A servo motor's shaft, which is also its output: 3,000 a year, up to 4,500 rpm. Stations run rearward from the motor's mounting face.
- Output: 32 k6, 58 long in front of station 0, plain, with centre thread DIN 332 M12. It takes 120 Nm, and 1.5 kN radially at its middle.
- Seal sleeve on 35, from 0.5 to 9.5.
- Front bearing, 35 x 17, from 11.5, locked both ways, with a circlip DIN 471 in front.
- Brake hub: bore 42, pressed on from the front; its shim ends at 86.5.
- Rotor core and two end discs: bore 50, pressed on from the rear, from 95 to 266.
- Rear bearing, 30 x 16, from 274, free to float in its housing.
- Encoder in the rear end, at 295: taper 1:10 of 9.25 and an M5 screw.

At the root of the output, 120 Nm make 19 MPa of torsion and the radial load 1,500 x 0.029 = 43.5 Nm, or 14 MPa of bending. In the circlip's groove, 33 across, both are about 17 MPa before the notch is counted. C45 is strong enough without hardening. It is turned from both ends, and the seats are ground between centres so that they run true. The rear centre, DIN 332 A4 x 8.5, lies within the encoder's taper, which is bored last and cuts it away, while the shaft runs on its ground bearing seats.

One collar of 56, from 86.5 to 95, is the largest diameter. From there the shaft steps down both ways, so every piece slides freely over the smaller seats until it meets its own diameter. The collar stops the brake's shim on one side and the rotor on the other.

The press seats are 42.08 and 50.08, for 0.08 of interference. The front bearing sits between a shoulder at 28.5 and the circlip. A neck of 37 gives the rear bearing its shoulder. Taper and thread for the encoder are cut into the rear end.

No grinding wheel can make a sharp corner, and the brake's shim, with its bore of 42.3, leaves only 0.11 for a radius. So the seats end in undercuts, DIN 509 F0.6 x 0.3, at 28.5, 86.5 and 274. At 95 that form would leave the end disc only 0.7 of the collar's face to bear on, so the undercut there is E0.6 x 0.3, which spares the face: this stays as turned, and the disc's chamfer of 0.5 clears the radius. The root of the output has a radius of 0.6.

The model, in build123d:

```python
"""Shaft."""

from functools import cache
from math import radians, tan
from build123d import *

END_D, END_L = 32.01, 58
CENTRE_MOUTH, CENTRE_GUARD_D, CENTRE_GUARD_L = 18, 13, 9.5
FRONT_BEARING, FRONT_BEARING_AT = (35, 72, 17), 11.5  # 6207
REAR_BEARING, REAR_BEARING_AT = (30, 62, 16), 274  # 6206
FRONT_SHOULDER = FRONT_BEARING_AT + FRONT_BEARING[2]
CLIP_GROOVE_D = 33
CLIP_GROOVE_W = 1.6
BRAKE_SEAT_D, COLLAR_AT, COLLAR_D = 42, 86.5, 56
STACK_AT = 103
STACK_L = 155
STACK_END = STACK_AT + STACK_L
ROTOR_SEAT_D = 50
DISC_T = 8
PRESS = 0.08
SHAFT_END, TAPER_D, TAPER_L = 295, 9.25, 14
CORNER_R = 0.6  # in the undercuts and at the root of the output
UNDERCUT_L, UNDERCUT_DEPTH, UNDERCUT_H, FACE_DEPTH = 2.5, 0.3, 2.1, 0.2  # DIN 509 F0.6 x 0.3: along and into the seat, up and into the face
CENTRE_TAP = (12, 1.75, 28, 37)
ENCODER_TAP = (5, 0.8, 25, 28)
DOWN = (Align.CENTER, Align.CENTER, Align.MAX)


def lean(length, angle):
    return length * tan(radians(angle))


def half_section(*points):
    """A closed outline of (radius, z) to revolve about z."""
    with BuildSketch(Plane.XZ) as s:
        with BuildLine():
            Polyline(*points, close=True)
        make_face()
    return s.sketch


def ring_section(inner, outer, start, end):
    return half_section((inner, start), (outer, start), (outer, end), (inner, end))


def tapped_section(d, pitch, thread, depth):
    """A blind tapped hole from z = 0 downward."""
    core = (d - pitch) / 2
    return half_section((0, 0), (d / 2, 0), (d / 2, -thread), (core, -thread), (core, -depth), (0, -depth - lean(core, 20)))


def cutter(section):
    with BuildPart() as p:
        revolve(section, Axis.Z)
    return p.part


def facing(points, z, way):
    """Places on a face at z that looks along way (1 or -1)."""
    return Locations(*[Location((x, y, z), (0 if way > 0 else 180, 0, 0)) for x, y in points])


def step_up(small, large, z, way=1, chamfer=0.5):
    """A shoulder at z that rises from one diameter to the next, with a lead-in on the larger."""
    return [(small / 2, z), (large / 2 - chamfer, z), (large / 2, z + way * chamfer)][::way]


def undercut_step(small, large, z, way=1, sunk=FACE_DEPTH):
    """A shoulder with an undercut at the end of its ground seat: form F, or form E where the face isn't sunk."""
    floor = small / 2 - UNDERCUT_DEPTH
    cut = [(small / 2, z - way * UNDERCUT_L), (floor, z - way * (UNDERCUT_L - lean(UNDERCUT_DEPTH, 75))), (floor, z + way * sunk)]
    if sunk:
        cut += [(floor + UNDERCUT_H - lean(sunk, 82), z + way * sunk), (floor + UNDERCUT_H, z)]
    return [*cut, *step_up(small, large, z, way)[::way][1:]][::way]


FRONT_JOURNAL, REAR_JOURNAL = FRONT_BEARING[0] + 0.01, REAR_BEARING[0] + 0.01  # k5
HUB_SEAT, CORE_SEAT, REAR_NECK = BRAKE_SEAT_D + PRESS, ROTOR_SEAT_D + PRESS, 37
SHAFT_OUTLINE = [(END_D / 2 - 1.5, -END_L), (END_D / 2, 1.5 - END_L), *step_up(END_D, FRONT_JOURNAL, 0),
                 *undercut_step(FRONT_JOURNAL, HUB_SEAT, FRONT_SHOULDER), *undercut_step(HUB_SEAT, COLLAR_D, COLLAR_AT),
                 *undercut_step(CORE_SEAT, COLLAR_D, STACK_AT - DISC_T, -1, 0), *step_up(REAR_NECK, CORE_SEAT, STACK_END + DISC_T + 2, -1, 1),
                 *undercut_step(REAR_JOURNAL, REAR_NECK, REAR_BEARING_AT, -1), (REAR_JOURNAL / 2, SHAFT_END - 1), (REAR_JOURNAL / 2 - 1, SHAFT_END)]
GROUND_SHOULDERS = (0, FRONT_SHOULDER, COLLAR_AT, STACK_AT - DISC_T, REAR_BEARING_AT)


@cache
def make_shaft():
    with BuildPart() as p:
        with BuildSketch(Plane.XZ) as outline:
            Polygon((0, -END_L), *SHAFT_OUTLINE, (0, SHAFT_END), align=None)
            # the innermost corner at each ground shoulder
            fillet([min([v for v in outline.vertices() if abs(v.Y - z) < 0.3], key=lambda v: v.X) for z in GROUND_SHOULDERS], CORNER_R)
        revolve(axis=Axis.Z)
        revolve(ring_section(CLIP_GROOVE_D / 2, 20, FRONT_BEARING_AT - CLIP_GROOVE_W, FRONT_BEARING_AT), Axis.Z, mode=Mode.SUBTRACT)
        with facing([(0, 0)], -END_L, -1):
            add(cutter(tapped_section(*CENTRE_TAP)), mode=Mode.SUBTRACT)
            CounterSinkHole(CENTRE_GUARD_D / 2, CENTRE_MOUTH / 2, CENTRE_GUARD_L, 60)
        # taper and thread for the encoder
        with facing([(0, 0)], SHAFT_END, 1):
            add(cutter(tapped_section(*ENCODER_TAP)), mode=Mode.SUBTRACT)
            Cone((TAPER_D - TAPER_L / 10) / 2, TAPER_D / 2, TAPER_L, align=DOWN, mode=Mode.SUBTRACT)
    return p.part


result = make_shaft()
```
